This plate backs a pump diaphragm on its air side and trips the air valve at the end of the stroke. Heights are from the shaft's end face, outwards.

- Shaft: 22 mm across with 19 mm flats. An M12 stud through the plate clamps the stack with about 17 kN.
- Bumper: 40 mm across, on the shaft behind the plate.
- Pilot pin: 8 mm across, struck at a radius of 41 mm by a surface at 4 mm.
- Diaphragm: 3 mm thick, lying at 10 mm and supported out to a radius of 69 mm. Its centre hole is 24 mm; round it, a bead 5 mm wide stands 3 mm towards the plate and must seal.
- Outer plate: its steel pad, 22 mm across, lies at 13 mm and must be clamped without creep.

Suction pulls with 2.4 kN. If an outlet ball leaks, liquid can push the stack inwards with 0.84 × 23,500 = 19.7 kN. Air is at 5 to 60 °C. Quantity: 10,000 a year.

The shape is round with steps on both faces, and 10,000 a year justify a forging die, so I turn it all over from a forged blank of 42CrMo4 steel. The blank is about 16 mm thick and is quenched and tempered before turning, to a yield of at least 750 MPa; a 140 mm bar hardened whole would fall short of that. Zinc plating keeps damp air from rusting the plate. It weighs 92.2 cm³ × 7.85 g/cm³ = 0.72 kg, about 0.5 kg more than in aluminium.

A collar rises to 13 mm and meets the steel pad. The stud then clamps metal, and the diaphragm can't creep and slacken it. The groove round the collar is 2 mm deep, so the 3 mm bead is squeezed by 1 mm. It is 8.5 mm wide, which gives the 5 mm bead room to spread.

The disc is 6 mm thick, from the pin's contact at 4 mm to the diaphragm at 10 mm. Its front edge has a 4 mm radius, so the diaphragm doesn't bend over a corner. The hub is 44 mm across and covers the whole bumper.

The shaft's end bears on about 195 mm². Clamping gives 17,000 / 195 = 87 MPa. With a leaking ball it could approach 190 MPa. The plate's steel carries that, but the shaft's stainless steel is softer, so bedding and loss of preload are to be tested.

A leaking ball decides the material. Liquid gets between the outer plate and the diaphragm and presses on the disc with 0.84 MPa, and the diaphragm's free part adds about 7 kN at the disc's edge. Where the 6 mm disc meets the hub, bending then reaches about 490 MPa. That is three times the yield of die-cast A380, about 160 MPa, and the disc can't grow thicker, as the pin and the diaphragm fix both its faces. The steel leaves a factor of 750 / 490 = 1.5 against yield.

The model, in build123d:

```python
"""Inner plate. Its collar meets the outer plate's core, so the stud clamps metal; the groove takes the centre bead.

42CrMo4 steel, quenched and tempered to a yield of at least 750 MPa, turned all over and zinc plated.
"""

from build123d import *

PLATE_R = 69
DIAPHRAGM_T = 3
PLATE_T = 6
PLATE_HUB = 10
CENTRE_GROOVE = (8.5, 2)
COLLAR_R = 12
PLATE_HUB_R = 22
STUD_HOLE = 12.5


def revolved(*points):
    """A round body about Z from its half section; a third number rounds that corner."""
    with BuildPart() as body:
        with BuildSketch(Plane.XZ) as section:
            Polygon(*[p[:2] for p in points], align=None)
            for r, z, radius in [p for p in points if len(p) == 3]:
                fillet(section.vertices().sort_by_distance((r, z, 0))[0], radius)
        revolve(axis=Axis.Z)
    return body.part


stock = 0

back, collar, (wide, deep) = PLATE_HUB - PLATE_T, PLATE_HUB + DIAPHRAGM_T, CENTRE_GROOVE

result = revolved((STUD_HOLE / 2, -stock), (PLATE_HUB_R - stock / 8, -stock), (PLATE_HUB_R + 0.5, back, 1.5), (PLATE_R, back),
                (PLATE_R - 0.2, PLATE_HUB, 4), (COLLAR_R + wide + 0.3, PLATE_HUB, 1), (COLLAR_R + wide, PLATE_HUB - deep),
                (COLLAR_R, PLATE_HUB - deep, 0.5), (COLLAR_R - 0.2, collar), (STUD_HOLE / 2 + 0.4, collar))
```
